Background: a cornet is tuned by pulling out a large U-shaped slide. This part is the curved end of that U, which the player grips.

- The two legs are parallel, 57 mm between centres.
- On each leg sits a ferrule with a 12.8 mm bore. Their mouths are level, and 7.5 mm of each bore is free for this part.
- The legs' airway is 11.7 mm; keep it through the turn.
- A separate brace ties the ferrules together.
- It is pulled by hand, often with a twist, and holds damp breath.
- 1,000 a year.
- Our bender takes parallel tube, down to about one and a half diameters on the centre line.

Half of 57 mm gives a centre-line radius of 28.5 mm. On 12.7 mm tube that is 2.2 diameters, well within the bender's range, so one bent piece of drawn tube does the job with no seams. The outer wall stretches by 6.35 / 28.5 = 22 per cent, which annealed cartridge brass takes.

The wall is 0.5 mm, which gives the 11.7 mm airway. Outside, 12.7 mm leaves 0.05 mm a side for solder in the ferrules.

Each end runs on straight for 7.5 mm and fills the free half of its ferrule. That length holds the bow square to the legs when someone twists it. Silver plate covers the outside, where the hand goes.

CAD program (CadQuery, mm):

```python
"""Main bow."""

import cadquery as cq

TUBE_D, WALL = 12.7, 0.5
FERRULE_L = 15
MAIN_R = 28.5

# A half turn about the origin, its legs toward -X.
line = (
    cq.Workplane("XY")
    .moveTo(-FERRULE_L / 2, -MAIN_R)
    .lineTo(0, -MAIN_R)
    .threePointArc((MAIN_R, 0), (0, MAIN_R))
    .lineTo(-FERRULE_L / 2, MAIN_R)
)

result = (
    cq.Workplane("YZ", origin=(-FERRULE_L / 2, -MAIN_R, 0))
    .circle(TUBE_D / 2)
    .circle(TUBE_D / 2 - WALL)
    .sweep(line)
)
```
